Two rails a year are needed to carry the case of a force-feedback arm, one under each side, on a frame that a lift moves up and down indoors. Measured forward from the rail's rear end: a 20 mm square upright stands under it at 10 mm, and its M5 screw comes down through the rail; the 270 mm deep case lies on top from 0, bolted with M5 at 10 and 164 mm; a diagonal brace is strapped to the outer side by an M5 bolt at 236 mm; a 20 mm square cross bar butts on the inner side at 270 mm with an M5 screw; and on the right-hand rail a socket strip hangs on the rear end by one M5 screw. Each rail takes half of an 8 kg case and arm, and half of a 40 N push down at a hand 574 mm ahead, or about 100 N when the hand is out to its side.

Everything that meets this rail is 20 mm square or bolted with M5, so a 20 x 20 mm slotted profile in 6063 fits without machined faces. It is sawn to length and drilled in a jig.

The length is 280 mm: the case's 270 mm, plus 10 mm so that the front cross bar has its full width to butt on. Two 5.5 mm holes run down through the rail, at 10 and 164 mm, for the case's bolts. Two run across, at 236 and 270 mm, for brace and cross bar. The pairs don't meet. The profile's core is tapped at the rear end for the socket strip's M5 screw, which reaches 7 mm in and so stops short of the case's bolt; both rails get this thread, so they stay alike.

The push tries to tip the case about its front edge with 40 x (574 - 270) = 12 N m. Even if only the two bolts at 164 mm held it, each would see less than 60 N. The brace, 72 mm further on, keeps the rail from working as a long cantilever.

CAD program (CadQuery, mm):

```python
"""Shelf rail."""

from math import sqrt
import cadquery as cq

CLEAR = {2: 2.4, 2.5: 2.9, 3: 3.4, 4: 4.5, 5: 5.5, 6: 6.6}
COLUMN_D = 70
COLUMN_BACK = -60
COLUMN_FRONT = COLUMN_BACK + COLUMN_D
COLUMN_SLOT = 8
COLUMN_COVER_T = 6
COLUMN_COVER_Y = COLUMN_FRONT + COLUMN_SLOT
FINGER_GAP = 25  # ISO 13854, between the shelf frame and the column
HEAD_FRONT = COLUMN_COVER_Y + COLUMN_COVER_T
BAR, BAR_SLOT, BAR_CORE, BAR_BORE = 20, 6, 8, 4.2
CARRIAGE_T = 8
CARRIAGE_Y = HEAD_FRONT + FINGER_GAP - CARRIAGE_T
SHELF_Z = 1180
SHELF_L = 280
UPRIGHT_Y = CARRIAGE_Y + CARRIAGE_T + BAR / 2
BRACE_RUN = 260
STRAP_PITCH = 40
SHELF_BOLT_Y = 213


def bar(start, end):
    """A length of the profile along z."""
    half, lip, core = BAR / 2, BAR / 2 - 1.8, BAR_CORE / 2
    plane = cq.Workplane("XY", origin=(0, 0, start))
    groove = plane.polyline([
        (half, -BAR_SLOT / 2), (lip, -BAR_SLOT / 2), (lip, -5.5), (core + 2.6, -5.5), (core, -2.9),
        (core, 2.9), (core + 2.6, 5.5), (lip, 5.5), (lip, BAR_SLOT / 2), (half, BAR_SLOT / 2),
    ]).close().extrude(end - start)
    body = plane.rect(BAR, BAR).extrude(end - start).edges("|Z").fillet(1)
    for k in range(4):
        body = body.cut(groove.rotate((0, 0, 0), (0, 0, 1), 90 * k))
    return body.cut(plane.circle(BAR_BORE / 2).extrude(end - start))


BRACE_Y, BRACE_Z = UPRIGHT_Y + BAR / 2, SHELF_Z - BRACE_RUN + BAR / sqrt(2)  # where the brace's axis leaves the upright
STRAP_IN = STRAP_PITCH - BAR / 2
FRONT_BAR_Y = UPRIGHT_Y + SHELF_L - BAR
BRACE_BOLT_Y = BRACE_Y + SHELF_Z - BRACE_Z - STRAP_IN


def make_shelf_rail():
    """Along z, which lies forward, with the rear end at z = 49; y points down."""
    start = UPRIGHT_Y - BAR / 2
    shelf_holes = (
        cq.Workplane("XZ")
        .pushPoints([(0, UPRIGHT_Y), (0, SHELF_BOLT_Y)])
        .circle(CLEAR[5] / 2)
        .extrude(BAR / 2, both=True)
    )
    frame_holes = (
        cq.Workplane("YZ")
        .pushPoints([(0, BRACE_BOLT_Y), (0, FRONT_BAR_Y)])
        .circle(CLEAR[5] / 2)
        .extrude(BAR / 2, both=True)
    )
    end_hole = cq.Workplane("XY", origin=(0, 0, start)).circle(5 / 2).extrude(17)
    return bar(start, start + SHELF_L).cut(shelf_holes).cut(frame_holes).cut(end_hole)


result = make_shelf_rail()
```
